Design the rear half of a robot's left upper-arm shell. Take x from the shoulder toward the elbow, y forward and z outward; the front half meets it at y = 0.

- Roll bearing: 42 mm outside, 7 mm wide, about the arm's axis from x = 72.5.
- Roll servo: case from x = 93.5 to 125.5, 24.7 mm wide in z, reaching back to y = -35.1.
- Elbow servo: case from x = 261 to 306, 24.7 mm wide in y, 32 mm in z. The elbow axis is x = 296, along z.
- Elbow bearing: 42 x 7 mm on that axis, from z = 24.
- Forearm cheek: sweeps an 88 mm circle about the elbow, inward of z = -20.
- Colour panel: lies outside on a flat that falls 2° from z = 25.5 at x = 70, with two screws into this half.

The loaded arm bends the roll end with about 5 N m. Drives get changed on site. The print bed is 250 mm. 20 a year.

Splitting the arm along its length lets bearings and servos be laid in and taken out again. Seven tapping screws come from the front half into pilot holes here.

The shell is PETG with 2.5 mm walls, printed on its parting face. The layers run along the limb, so the 5 N m of bending pulls along them and not across. From the roll end at x = 70 to the elbow drum at x = 319.5 it measures 249.5 mm and just fits the bed.

Each bearing lies in a groove between two lips that touch only its outer ring, with 0.1 mm of play on the diameter. Ribs cradle the roll servo with 0.1 mm a side. They stay open on the inner side, where its leads run, and a bar there takes a cable tie. The elbow drum is 47 mm across, which leaves 2.4 mm round the bearing. Inward of z = -19.5 the shell is cut away for the forearm's cheek.

The part in CadQuery (millimetres):

```python
"""Left arm back, mirrored from the right one: z points outward up to the mirror at the end, and inward in the result."""

import math
import cadquery as cq

X, Y, Z = (1, 0, 0), (0, 1, 0), (0, 0, 1)
BOTH = (1, -1)
FAR = 400  # beyond any piece


def polar(radius, angle):
    return radius * math.cos(math.radians(angle)), radius * math.sin(math.radians(angle))


WALL = 2.5
PUSH = 0.1  # a side, round servos and spigots
RUN = 0.5  # between links that move
SEAT_PLAY = 0.1  # on the diameter of a bearing that lies between two shells
SHELL_SCREW_LENGTH, SHELL_SCREW_PILOT = 13, 2.3  # TAPPING 2.9x13
SHELL_GRIP = 4
BOSS_D = 9
ROLL_BEARING_OUTER, ROLL_BEARING_WIDTH = 42, 7  # 6806
ARM_SERVO_NOSE, ARM_SERVO_TAIL = 10.1, 35.1  # 50 kg cm, STS3250 size
ARM_SERVO_WIDTH, ARM_SERVO_HEIGHT = 24.7, 32
ARM_SERVO_HORN_D, ARM_SERVO_HORN_FACE = 20, 20
SOCKET_STEP_X, SOCKET_STEP_Z = -23, -7
TIE_WAY = (8.4, 13.4, 4)  # ring channel for a 2.5 mm cable tie: inner and outer diameter, width
ROLL_X = 70
ELBOW_X = 296
HUB_NECK_D = 27
HUB_NECK = 10
HUB_REACH = WALL + ROLL_BEARING_WIDTH + HUB_NECK  # from a roll seam to the horn
UPPER_ROWS = [(x, back, front, -z, z, n) for x, back, front, z, n in (
    (ROLL_X, -39, 42, 39, 2.6), (100, -45, 43, 40, 2.6), (130, -50, 42, 39, 2.7), (160, -50, 38, 37, 2.7), (200, -46, 30, 33, 2.7),
    (230, -41, 23, 29, 2.8), (260, -36, 21, 26, 3), (277, -31, 22, 24, 3.2), (ELBOW_X - 2, -23, 23, 22, 3.5))]
ROLL_SERVO = cq.Plane((ROLL_X + HUB_REACH + ARM_SERVO_HORN_FACE, 0, 0), Y, (-1, 0, 0))
ELBOW_SERVO = cq.Plane((ELBOW_X, 0, 0), X, Z)
ELBOW_D, ELBOW_DRUM_Z, ELBOW_SEAT_Z, ELBOW_SWEEP_D = 47, 34, 24, 88
UPPER_SITES = [(77, -28), (90, 19), (140, 15), (140, -27), (240, 12), (240, -19), (ELBOW_X + 17, 0)]  # x and z
PANEL_EDGES = ([(ROLL_X - 2, 31), (100, 32), (130, 31), (160, 27), (200, 19), (235, 11), (270, 9)],
               [(270, -23), (235, -27), (200, -31), (160, -33), (130, -31), (100, -26), (ROLL_X - 2, -24)])
PANEL_RIMS, PANEL_BEVEL = (6, 9), 0.7  # height of each edge above the seat, and the slope below it
TILT_COS, TILT_SIN = polar(1, 2)
PANEL_SEAT = cq.Plane((ROLL_X, 0, 25.5), (TILT_COS, 0, -TILT_SIN), (TILT_SIN, 0, TILT_COS))
PANEL_SITES = [(40, -15), (186, -8)]  # on the seat
ARM_TIE = (110, -8, -18)


def span(half):
    return -half, half


def block(xs, ys, zs, at="XY"):
    """A box between two x, two y and two z of a plane."""
    return (
        cq.Workplane(at)
        .workplane(offset=zs[0])
        .moveTo(sum(xs) / 2, sum(ys) / 2)
        .rect(xs[1] - xs[0], ys[1] - ys[0])
        .extrude(zs[1] - zs[0])
    )


def rod(d, zs, at):
    """A cylinder between two z of a plane."""
    return cq.Workplane(at).workplane(offset=zs[0]).circle(d / 2).extrude(zs[1] - zs[0])


def turned(profile, at):
    """A profile of (diameter, z), revolved about the plane's normal."""
    points = [(0, profile[0][1]), *((d / 2, z) for d, z in profile), (0, profile[-1][1])]
    upright = cq.Plane(at.origin, at.xDir, -at.yDir)
    return cq.Workplane(upright).polyline(points).close().revolve(360, (0, 0), (0, 1))


def section(x, y0, y1, z0, z1, fullness):
    """A closed curve across x, between an ellipse and a rectangle."""
    points = []
    for k in range(20):
        c, s = polar(1, 225 + 18 * k)
        r = (abs(c) ** fullness + abs(s) ** fullness) ** (-1 / fullness)
        points.append(cq.Vector(x, (y0 + y1 + (y1 - y0) * r * c) / 2, (z0 + z1 + (z1 - z0) * r * s) / 2))
    return cq.Wire.assembleEdges([cq.Edge.makeSpline(points, periodic=True, parameters=list(range(21)))])


def even(rows):
    """Rows at even steps, on curves that pass through the given ones and never overshoot them."""
    steps = [math.hypot(b[0] - a[0], max(abs(v - u) for u, v in zip(a[1:5], b[1:5]))) for a, b in zip(rows, rows[1:])]
    rates = [[(v - u) / h for u, v in zip(a, b)] for a, b, h in zip(rows, rows[1:], steps)]
    slopes = [rates[0], *([2 * p * q / (p + q) if p * q > 0 else 0 for p, q in zip(a, b)] for a, b in zip(rates, rates[1:])), rates[-1]]
    count = max(round(sum(steps) / 16), 8)
    for i in range(count):
        s, k = i * sum(steps) / (count - 1), 0
        while k < len(steps) - 1 and s > steps[k]:
            s, k = s - steps[k], k + 1
        t, h = s / steps[k], steps[k]
        yield [(1 + 2 * t) * (1 - t) ** 2 * a + t * (1 - t) ** 2 * h * p + t * t * (3 - 2 * t) * b + t * t * (t - 1) * h * q
               for a, b, p, q in zip(rows[k], rows[k + 1], slopes[k], slopes[k + 1])]


def skin(rows, wall=0):
    """A smooth solid lofted through rows; with a wall, the room inside it."""
    rows = [(x, y0 + wall, y1 - wall, z0 + wall, z1 - wall, n) for x, y0, y1, z0, z1, n in rows]
    return cq.Workplane(obj=cq.Solid.makeLoft([section(*row) for row in even(rows)]))


def servo_pocket(at):
    """The nest of a servo's case, with room for its horn and its plugs."""
    case = block(
        (-ARM_SERVO_TAIL - PUSH, ARM_SERVO_NOSE + PUSH),
        span(ARM_SERVO_WIDTH / 2 + PUSH),
        span(ARM_SERVO_HEIGHT / 2 + PUSH),
        at,
    )
    horn = rod(ARM_SERVO_HORN_D + 2, (0, ARM_SERVO_HORN_FACE + 1), at)
    plugs = block(
        (-ARM_SERVO_TAIL - 3, SOCKET_STEP_X),
        span(ARM_SERVO_WIDTH / 2 - 1),
        (-ARM_SERVO_HEIGHT / 2 - PUSH, SOCKET_STEP_Z),
        at,
    )
    return case.union(horn).union(plugs)


def bearing_seat(at):
    """A groove for the outer ring, between two lips that touch that ring only."""
    lip, seat, w = ROLL_BEARING_OUTER - 3, ROLL_BEARING_OUTER + SEAT_PLAY, ROLL_BEARING_WIDTH
    return turned([(lip, -WALL - 1), (lip, 0), (seat, 0), (seat, w + PUSH), (lip, w + PUSH), (lip, w + WALL + 1)], at)


def panel_zone(grow):
    """All that lies outside the red panel's seat, between its two bevelled edges."""
    wires = []
    for height in (0, 20):
        front, back = [[(x - ROLL_X + (grow if x > ROLL_X else 0), y + s * (grow + PANEL_BEVEL * (height - rim))) for x, y in edge]
                       for s, edge, rim in zip(BOTH, PANEL_EDGES, PANEL_RIMS)]
        wires.append(
            cq.Workplane(PANEL_SEAT)
            .workplane(offset=height)
            .spline(front)
            .lineTo(*back[0])
            .spline(back)
            .close()
            .val()
        )
    return cq.Workplane(obj=cq.Solid.makeLoft(wires, True))


inner_face = RUN - ARM_SERVO_HORN_FACE

room = (
    skin(UPPER_ROWS, WALL)
    .cut(block((0, ROLL_X + 12), span(FAR), span(FAR)))
    .cut(block((ELBOW_X - 30, FAR), span(FAR), span(FAR)))
)
for xs in ((90, 96), (106, 114), (123, 128)):  # cradle of the roll servo, open on the inner side for the leads
    room = room.cut(block(xs, span(FAR), (-16, FAR)))
room = room.cut(block((251, 261), span(FAR), (8, FAR)))  # under the panel's lower screw
room = room.cut(rod(ELBOW_SWEEP_D + 2 * WALL, (-FAR, inner_face + WALL), ELBOW_SERVO))
for x, z in UPPER_SITES:  # a web from each screw to the nearest wall
    zs = (z - BOSS_D / 2, FAR) if z >= 0 else (-FAR, z + BOSS_D / 2)
    room = room.cut(block((x - BOSS_D / 2, x + BOSS_D / 2), span(FAR), zs))

drum = turned(
    [(ELBOW_D, -25), (ELBOW_D, ELBOW_DRUM_Z - 1.5), (ELBOW_D - 3, ELBOW_DRUM_Z)],
    cq.Plane((ELBOW_X, 0, 0), (1, 1, 0), Z),
)
hub_way = turned(
    [(ARM_SERVO_HORN_D + 2, -30), (ARM_SERVO_HORN_D + 2, 19), (HUB_NECK_D + 2, 19), (HUB_NECK_D + 2, 30)],
    ELBOW_SERVO,
)

# A channel that leads a cable tie under a bar of the print and round the lead that lies on it.
inner, outer, wide = TIE_WAY
tie_way = (
    cq.Workplane("YZ", origin=ARM_TIE)
    .workplane(offset=-wide / 2)
    .circle(outer / 2)
    .circle(inner / 2)
    .extrude(wide)
)

panel_pilots = (
    cq.Workplane(PANEL_SEAT)
    .workplane(offset=SHELL_GRIP)
    .pushPoints(PANEL_SITES)
    .circle(SHELL_SCREW_PILOT / 2)
    .extrude(-SHELL_SCREW_LENGTH - 0.8)
)
shell_pilots = (
    cq.Workplane("XZ", origin=(0, SHELL_GRIP, 0))
    .pushPoints(UPPER_SITES)
    .circle(SHELL_SCREW_PILOT / 2)
    .extrude(SHELL_SCREW_LENGTH + 1)
)

arm = (
    skin(UPPER_ROWS)
    .cut(panel_zone(0.3))
    .union(drum)
    .cut(rod(ELBOW_SWEEP_D, (-FAR, inner_face), ELBOW_SERVO))
    .cut(room)
    .cut(bearing_seat(cq.Plane((ROLL_X + WALL, 0, 0), Z, X)))
    .cut(bearing_seat(cq.Plane((ELBOW_X, 0, ELBOW_SEAT_Z), X, Z)))
    .cut(servo_pocket(ROLL_SERVO))
    .cut(servo_pocket(ELBOW_SERVO))
    .cut(hub_way)
    .cut(block((115, 130), (-42, -22), span(12)))  # the roll servo's leads
    .cut(tie_way)
    .cut(panel_pilots)
    .cut(shell_pilots)
)

right = arm.intersect(block(span(FAR), (-FAR, 0), span(FAR)))

result = right.mirror("XY")
```
